We need 2,000 a year of the final gear and output shaft of a steering servo: 4.61 N·m at stall, 1.5 N·m for half the time, ±90° of travel, stopped mechanically at ±95°. Zero is the lower face of the lower bearing, z up. Both bearings are 6 × 13 × 3.5 mm; the lower sits on a fixed spigot at 0 to 3.5, the upper in the case at 9.7 to 13.2. The driving pinion (module 0.5, 11 teeth, shift +0.5) is 11.25 mm away at z = 2.05 to 7.1, and a wheel above it comes within 3.45 mm of the axis. The case leaves 17.9 mm round the teeth. A shaft ring seals at 13.35 to 14.15. Above 14.65 a horn needs a 25-tooth spline, 5.9 over 5.3 mm, and an M3 screw. A sensor tab, 2.3 × 1.7 mm and 0.3 off centre, reaches from 3.5 to 5.0. The deck, at −0.35, has an arc groove of 7.2 mm radius, 2.6 wide, down to −3.7, its end centres at ±105°.

One piece from teeth to spline avoids a joint in the 4.61 N·m path. The teeth carry 4.61 / 0.0085 = 542 N, so it is 16MnCr5, turned, hobbed, case-hardened, ground and nickel-plated. The spline is rolled before the shaft is drilled and hardened: it ends blind 0.5 mm above the seal, where neither a broach nor a hob could run out.

The wheel has 34 teeth on a 4.5 mm face and is 17.5 mm across. Its 15.2 mm skirt takes the lower bearing by the outer ring, 0.01 mm tight, leaving a 1.1 mm wall. The upper journal is 5.99 mm, so that bearing slips on and no press goes through the balls. The collar between them is 6.6 mm, which passes the neighbouring wheel by 0.15 mm.

At the spline, 5.3 mm over an M3 thread, torsion is 4,610 / 26 mm³ = about 180 MPa.

A tongue 3.5 mm long stays standing under the skirt and meets the groove's ends with 4.61 / 0.0072 = 640 N. The sensor slot is chamfered and off centre, so the tab enters one way only.

CAD program (build123d, mm):

```python
"""Output gear."""

from collections import namedtuple
from math import acos, cos, pi, radians, sin, tan
from build123d import *

Z_BOSS = 42
Z_SPLINE_TOP = 45.8
Gear = namedtuple("Gear", "module teeth shift backlash")
PRESSURE_ANGLE, BACKLASH, TOPPING, TOOTH_CHAMFER = 20, 0.02, 0.1, 0.15  # a pinion's tips are topped by a tenth of the module


def gear_pair(module, few, many, shift, backlash=BACKLASH):
    return Gear(module, few, shift, backlash), Gear(module, many, -shift, backlash)


THIRD_PINION, OUTPUT_WHEEL = gear_pair(0.5, 11, 34, 0.5, BACKLASH / 2)


def tip_r(gear):
    return gear.module * (gear.teeth / 2 + 1 + gear.shift - (TOPPING if gear.shift > 0 else 0))


def root_r(gear):
    return gear.module * (gear.teeth / 2 - 1.25 + gear.shift)


FIRST_FACE = 1.4
OUTPUT_FACE = 4.5
END_FLOAT, FACE_GAP = 0.05, 0.35  # with every float taken up, wheels that overlap stay 0.2 apart
Z_FIRST, Z_OUTPUT = 25.6, 29.6  # undersides of the wheels
Z_SECOND = Z_FIRST + FIRST_FACE + FACE_GAP
SPLINE_TEETH, SPLINE_D, SPLINE_ROOT_D, SPLINE_LAND, SPLINE_CHAMFER = 25, 5.9, 5.3, 0.1, 0.2
HORN_THREAD, HORN_THREAD_L, HORN_DRILL, HORN_DRILL_L, HORN_SINK_D = 3, 6.5, 2.5, 8, 3.5
Bearing = namedtuple("Bearing", "bore outside width")
BEARING, Z_LOWER_BEARING, Z_UPPER_BEARING = Bearing(6, 13, 3.5), Z_SECOND, 37.05
BEARING_PRESS, BEARING_PLAY = 0.01, 0.01  # each is pressed in by its outer ring, and slips over its journal
COLLAR_D = 6.6
COLLAR_FILLET = 0.5
SKIRT_D = 15.2
RELIEF_D = 11
RELIEF_DEPTH = 0.2
SLOT_L, SLOT_W, SLOT_DEPTH, SLOT_OFFSET = 2.3, 1.7, 1.7, 0.3  # off centre, so that the coupler goes in one way only
STOP_R, STOP_GROOVE_W, TONGUE_ANGLE, TONGUE_L = 7.2, 2.6, 10, 3.5  # a tongue of the gear's skirt runs in a groove of the deck
LEAD_IN = 0.2
SEAT_LEAD_IN = 0.3


def level(z):
    return Plane.XY.offset(z)


SKIRT_ROOM_D = 2 * STOP_R + STOP_GROOVE_W


def stop_arc(angle):
    """The stop's groove about the output's axis, or a short length of it, which gives the tongue its ends."""
    with BuildSketch() as outline:
        with BuildLine(mode=Mode.PRIVATE):
            path = CenterArc((0, 0), STOP_R, -angle, 2 * angle)
        SlotArc(path, STOP_GROOVE_W)
    return outline.sketch


def polar(radius, angle):
    return radius * cos(angle), radius * sin(angle)


def tooth_outline(gear, tip, thinner=0.0, room=0.0):
    """Involute teeth up to the radius tip, with rounded roots; one tooth points along +x. room raises the roots and crowns the tips."""
    alpha, pitch = radians(PRESSURE_ANGLE), 2 * pi / gear.teeth
    base = gear.module * gear.teeth / 2 * cos(alpha)
    root = root_r(gear) + room
    foot = root + gear.module / 4
    thickness = gear.module * (pi / 2 + 2 * gear.shift * tan(alpha)) - gear.backlash - thinner

    def half(radius):
        roll = acos(min(base / radius, 1))
        return thickness / (gear.module * gear.teeth) + tan(alpha) - alpha - tan(roll) + roll

    start = max(base, foot)
    radii = [start + (tip - start) * share for share in (0, 0.15, 0.4, 0.7, 1)]
    with BuildSketch() as outline:
        with BuildLine():
            for turn in (n * pitch for n in range(gear.teeth)):
                for side in (-1, 1):
                    Spline([polar(r, turn + side * half(r)) for r in radii])
                    if foot < base:
                        Line(polar(foot, turn + side * half(base)), polar(base, turn + side * half(base)))
                ThreePointArc(polar(tip, turn - half(tip)), polar(tip + room, turn), polar(tip, turn + half(tip)))
                ThreePointArc(polar(foot, turn + half(start)), polar(root, turn + pitch / 2), polar(foot, turn + pitch - half(start)))
        make_face()
    return outline.sketch


def tooth_gaps(gear):
    with BuildSketch() as gaps:
        Circle(tip_r(gear) + 1)
        add(tooth_outline(gear, tip_r(gear) + gear.module / 20), mode=Mode.SUBTRACT)
    return gaps.sketch


def spline_outline():
    """Straight flanks, with a land at each tip and root; the tips are left to the turned shaft."""
    pitch, half_land = 2 * pi / SPLINE_TEETH, SPLINE_LAND / SPLINE_D
    tip, root = SPLINE_D / 2, SPLINE_ROOT_D / 2
    tooth = [(root, half_land - pitch / 2), (tip, -half_land), (tip + SPLINE_LAND / 2, 0), (tip, half_land), (root, pitch / 2 - half_land)]
    with BuildSketch() as outline:
        Polygon([polar(radius, n * pitch + angle) for n in range(SPLINE_TEETH) for radius, angle in tooth], align=None)
    return outline.sketch


def spline_gaps():
    with BuildSketch() as gaps:
        Circle(SPLINE_D / 2 + 1)
        add(spline_outline(), mode=Mode.SUBTRACT)
    return gaps.sketch


def section(points):
    """Half of a round piece's section, from (radius, z) points."""
    with BuildSketch(Plane.XZ) as half:
        with BuildLine():
            Polyline(points, close=True)
        make_face()
    return half.sketch


BEARING_SEAT_D = BEARING.outside - BEARING_PRESS
JOURNAL_D = BEARING.bore - BEARING_PLAY


def rim_profile(radius, height, edge=TOOTH_CHAMFER):
    return [(radius - edge, 0), (radius, edge), (radius, height - edge), (radius - edge, height)]


SKIRT_H, COLLAR_TOP, SPLINE_FROM, OUTPUT_L = (z - Z_LOWER_BEARING for z in (Z_OUTPUT, Z_UPPER_BEARING - END_FLOAT, Z_BOSS, Z_SPLINE_TOP))
RIM_TOP = SKIRT_H + OUTPUT_FACE
SKIRT_PROFILE = [(SKIRT_D / 2, -TONGUE_L), (SKIRT_D / 2, SKIRT_H)]
OUTPUT_RIM_PROFILE = [(r, SKIRT_H + z) for r, z in rim_profile(tip_r(OUTPUT_WHEEL), OUTPUT_FACE)]
SHAFT_PROFILE = [(COLLAR_D / 2, COLLAR_TOP), (JOURNAL_D / 2, COLLAR_TOP), (JOURNAL_D / 2, SPLINE_FROM - 2 * LEAD_IN),
                 (SPLINE_D / 2, SPLINE_FROM - LEAD_IN), *rim_profile(SPLINE_D / 2, OUTPUT_L, SPLINE_CHAMFER)[2:]]


def blank(profile, bore=0.0):
    return section([(bore / 2, profile[0][1]), *profile, (bore / 2, profile[-1][1])])


def slot_outline(grow=0.0):
    with BuildSketch() as outline:
        with Locations((SLOT_OFFSET, 0)):
            SlotOverall(SLOT_L + 2 * grow, SLOT_W + 2 * grow)
    return outline.sketch


SLOT_FROM, TONGUE_BORE = BEARING.width + RELIEF_DEPTH, BEARING_SEAT_D + 2 * SEAT_LEAD_IN
RECESS_PROFILE = [(TONGUE_BORE / 2, -TONGUE_L), (TONGUE_BORE / 2, 0), (BEARING_SEAT_D / 2, SEAT_LEAD_IN), (BEARING_SEAT_D / 2, BEARING.width),
                  (RELIEF_D / 2, BEARING.width), (RELIEF_D / 2, SLOT_FROM)]

with BuildPart() as gear:
    revolve(blank([*SKIRT_PROFILE, *OUTPUT_RIM_PROFILE, (COLLAR_D / 2, RIM_TOP), *SHAFT_PROFILE]), Axis.Z)
    on_rim = gear.edges().filter_by_position(Axis.Z, RIM_TOP - LEAD_IN / 2, RIM_TOP + LEAD_IN / 2).filter_by(GeomType.CIRCLE)
    fillet(on_rim.sort_by(SortBy.RADIUS)[0], COLLAR_FILLET)
    extrude(level(SKIRT_H) * tooth_gaps(OUTPUT_WHEEL), OUTPUT_FACE, mode=Mode.SUBTRACT)
    extrude(level(SPLINE_FROM) * spline_gaps(), OUTPUT_L - SPLINE_FROM, mode=Mode.SUBTRACT)
    with Locations((0, 0, OUTPUT_L)):
        CounterSinkHole(HORN_THREAD / 2, HORN_SINK_D / 2, HORN_THREAD_L, 90)
        Hole(HORN_DRILL / 2, HORN_DRILL_L)
    # Bearing recess, sensor slot and the stop's tongue
    revolve(blank(RECESS_PROFILE), Axis.Z, mode=Mode.SUBTRACT)
    extrude(level(SLOT_FROM) * slot_outline(), SLOT_DEPTH, mode=Mode.SUBTRACT)
    extrude(level(SLOT_FROM) * slot_outline(LEAD_IN), LEAD_IN, taper=45, mode=Mode.SUBTRACT)
    with BuildSketch():
        Circle(SKIRT_ROOM_D / 2 + 1)
        add(stop_arc(TONGUE_ANGLE), mode=Mode.SUBTRACT)
    extrude(amount=-TONGUE_L, mode=Mode.SUBTRACT)

result = gear.part
```
